The frame holds our blower motor's stator and sheds its heat to air that a fan blows along it. z runs back from its front end.

- Ends, z 0 and 215: 190.44 mm spigots, 3 mm long. Four M8 rods outside the frame, on 218 mm at 45°, pull both end parts together.
- Stator core: 190.26 mm across, z 60 to 180, dropped in from the rear and held by shrinking alone. Torque 18 N m; core 110 °C, frame 100 °C.
- Top, 108 mm above the shaft: terminal box, M5 screws at x ±24, z 65 and 137, leads at z 51; M8 lifting eye at z 16, 620 N; M5 earth screw at x −24, z 170.
- Bottom, 123 mm below: support with M8 screw at z 119.

Room: a fan cover, 254 mm inside, overlaps the rear end. At the lower right front, an inlet neck comes within 116 mm of the shaft.

3,000 a year.

Fins, flat top and bottom rib all run lengthwise, so one extruded section in 6063-T6 gives them, sawn to 215 mm and bored.

The core's seat is bored to 190 mm, which makes the fit 0.26 mm tight. Hot, 0.26 − 190 × (23.4e-6 × 80 − 12e-6 × 90) = 0.11 mm remains. At 20 °C, the 6 mm wall is stretched to at most 0.26 / 190 × 69,000 = 94 MPa, which the alloy bears. In front of the seat the bore stays as extruded, 188 mm, and this 1 mm step stops the core.

The 28 fins are 4.4 mm thick at the root and most reach a radius of 123 mm, inside the fan cover. Three on each side of the bottom rib stop at 112 mm; on the right this clears the inlet neck.

Each rod lies between two ribs 9.4 mm apart, whose ends also support the rear part's ears. The leads rise through a slot in front of the core.

CAD program (CadQuery, mm):

```python
"""Motor frame. y points down, and x to the right as seen from the front."""

import cadquery as cq
from math import radians, tan

PITCH = {5: 0.8, 6: 1, 8: 1.25, 10: 1.5, 20: 1.5}
FRAME_Y, FRAME_L, FRAME_R, FIN_R, FRAME_FINS, DECK, DECK_W, MOTOR_TIE_R = 206, 215, 101, 123, 40, 108, 68, 109
EXTRUDED_R, RELIEF_R, RELIEF_L = 94, 95.25, 6  # the frame's bore: raw where it stops the core, wide at both ends
CORE_Y = 266
CORE_L = 120
STATOR_R = 95
BOX_Y = 299
BOX_W = 114
LEAD_Y = -42
LEAD_SLOT = (42, 14)
BOX_FEET = [(x, y) for x in (-24, 24) for y in (-28, 44)]
PROP_Y = 325
CORE_Z = CORE_Y - FRAME_Y
FRAME_BORES = [[(RELIEF_R, -2), (RELIEF_R, RELIEF_L)], [(STATOR_R, CORE_Z), (STATOR_R, CORE_Z + CORE_L + 1), (RELIEF_R, CORE_Z + CORE_L + 3), (RELIEF_R, FRAME_L - 0.5), (RELIEF_R + 1.5, FRAME_L + 1)]]


def turned(points):
    return cq.Workplane("XZ").polyline(points).close().revolve(360, (0, 0), (0, 1))


def blind_holes(plane, points, d, depth):
    """The room that drills and taps leave."""
    core, floor = round(d - PITCH[d], 1) / 2, depth + 2 * PITCH[d]
    tool = turned([(0, 0.3), (d / 2, 0.3), (d / 2, -depth), (core, -depth), (core, -floor), (0, -floor - core * tan(radians(20)))]).val()
    return plane.pushPoints(points).eachpoint(lambda loc: tool.moved(loc), useLocalCoordinates=True)


def fin(tip):
    return (
        cq.Workplane("XY")
        .polyline([(FRAME_R - 1, -2.2), (tip, -1.5), (tip, 1.5), (FRAME_R - 1, 2.2)])
        .close()
        .extrude(FRAME_L)
        .edges("|Z and >X")
        .fillet(1)
    )


frame = cq.Workplane("XY").circle(FRAME_R).extrude(FRAME_L)

for a in range(0, 360, 360 // FRAME_FINS):
    tip = FIN_R - 11 if 10 < abs(a - 90) < 45 else FIN_R  # low beside the inlet
    if a % 90 != 45 and abs(a - 270) > 20 and abs(a - 90) > 10:
        frame = frame.union(fin(tip).rotate((0, 0, 0), (0, 0, 1), a))

# ribs beside the rods, on which the end shield's ears bear
ribs = (
    cq.Workplane("XY")
    .pushPoints([(MOTOR_TIE_R - 1, -6.6), (MOTOR_TIE_R - 1, 6.6)])
    .rect(18, 3.8)
    .extrude(FRAME_L)
    .edges("|Z")
    .fillet(1)
)
for a in range(45, 360, 90):
    frame = frame.union(ribs.rotate((0, 0, 0), (0, 0, 1), a))

# rib for the prop
prop_rib = (
    cq.Workplane("XY")
    .polyline([(-8, FRAME_R - 3), (8, FRAME_R - 3), (8, FIN_R), (-8, FIN_R)])
    .close()
    .extrude(FRAME_L)
    .edges("|Z and >Y")
    .fillet(1)
)
deck = (
    cq.Workplane("XY")
    .polyline([(-DECK_W / 2, -90), (-DECK_W / 2, -DECK), (DECK_W / 2, -DECK), (DECK_W / 2, -90)])
    .close()
    .extrude(FRAME_L)
    .edges("|Z and <Y")
    .fillet(1)
)
frame = frame.union(prop_rib).union(deck)
frame = frame.cut(cq.Workplane("XY").center(0, -DECK - 10).rect(BOX_W + 6, 20).extrude(FRAME_L))

frame = frame.cut(cq.Workplane("XY").circle(EXTRUDED_R).extrude(FRAME_L))
for bore in FRAME_BORES:
    frame = frame.cut(turned([(0, bore[0][1]), *bore, (0, bore[-1][1])]))

deck_plane = cq.Workplane("XZ", origin=(0, -DECK, 0))
prop_plane = cq.Workplane("ZX", origin=(0, FIN_R, 0))

lead_slot = deck_plane.pushPoints([(0, BOX_Y + LEAD_Y - FRAME_Y)]).slot2D(*LEAD_SLOT).extrude(-20)
eye_bolt = deck_plane.pushPoints([(0, 16)]).circle(8 / 2).extrude(-15)
box_screws = blind_holes(deck_plane, [(x, BOX_Y - FRAME_Y + y) for x, y in BOX_FEET], 5, 11.5)
earth_screw = blind_holes(deck_plane, [(-24, 170)], 5, 10)
prop_screw = blind_holes(prop_plane, [(PROP_Y - FRAME_Y, 0)], 8, 16)

for tool in (lead_slot, eye_bolt, box_screws, earth_screw, prop_screw):
    for solid in tool.vals():
        frame = frame.cut(cq.Workplane(obj=solid))

result = frame
```
